A vacuum chuck holds silicon wafers while a diamond wheel thins them. This piece is the outermost holding surface, used for 200 mm wafers.

- It sits in a ring-shaped pocket in a hard alumina chuck body: 140 inside diameter, 196 outside, 8 deep.
- The pocket's floor has a vacuum groove 4 wide and 2 deep on a diameter of 168. Suction reaches 90 kPa below atmosphere.
- Suction must reach the wafer evenly over the whole surface, and the wafer must not dip anywhere.
- Its top ends level with the chuck body's lands. Body and insert are then ground true together by the machine's own wheel.
- Grinding thrust is up to 300 N.
- Deionised water and silicon slurry wet it; water and air are blown back through it to clean it.
- 60 a year.

Suction everywhere and support everywhere point to a porous plate. Open grooves in a solid one would let a thin wafer dip and come out uneven.

I take alumina, as in the chuck body, so that the wheel meets like material when both are ground true together. It is pressed from coarse grain and fired, which leaves the pores open for suction and for the cleaning flow. The ring is then ground to fit and lapped flat.

It measures 195.9 outside and 140.1 inside, which leaves 0.05 all round for glue in the 196 and 140 pocket. At 8 thick it fills the pocket to the lands. The section stays a plain rectangle: the groove below spreads the vacuum, so the ring needs no channels of its own. At full suction the annulus can hold 14,700 mm² × 0.09 MPa = 1,320 N.

The part in FreeCAD (millimetres):

```python
"""Porous ring 200."""

import FreeCAD as App
import Part
from FreeCAD import Vector

POROUS_T = 8
GLUE_GAP = 0.1
ZONES = ((0, 92), (96, 115), (119, 136), (140, 196))  # for wafers of 100, 125, 150 and 200: each ends 1 or more inside the flat or notch of SEMI M1


def ring(outer, inner, z0, z1):
    body = Part.makeCylinder(outer / 2, z1 - z0, Vector(0, 0, z0))
    if inner:
        body = body.cut(Part.makeCylinder(inner / 2, z1 - z0, Vector(0, 0, z0)))
    return body


zone = 3

inner, outer = ZONES[zone]
plate = ring(outer - GLUE_GAP, inner and inner + GLUE_GAP, 0, POROUS_T)

result = plate
Part.show(result)
```
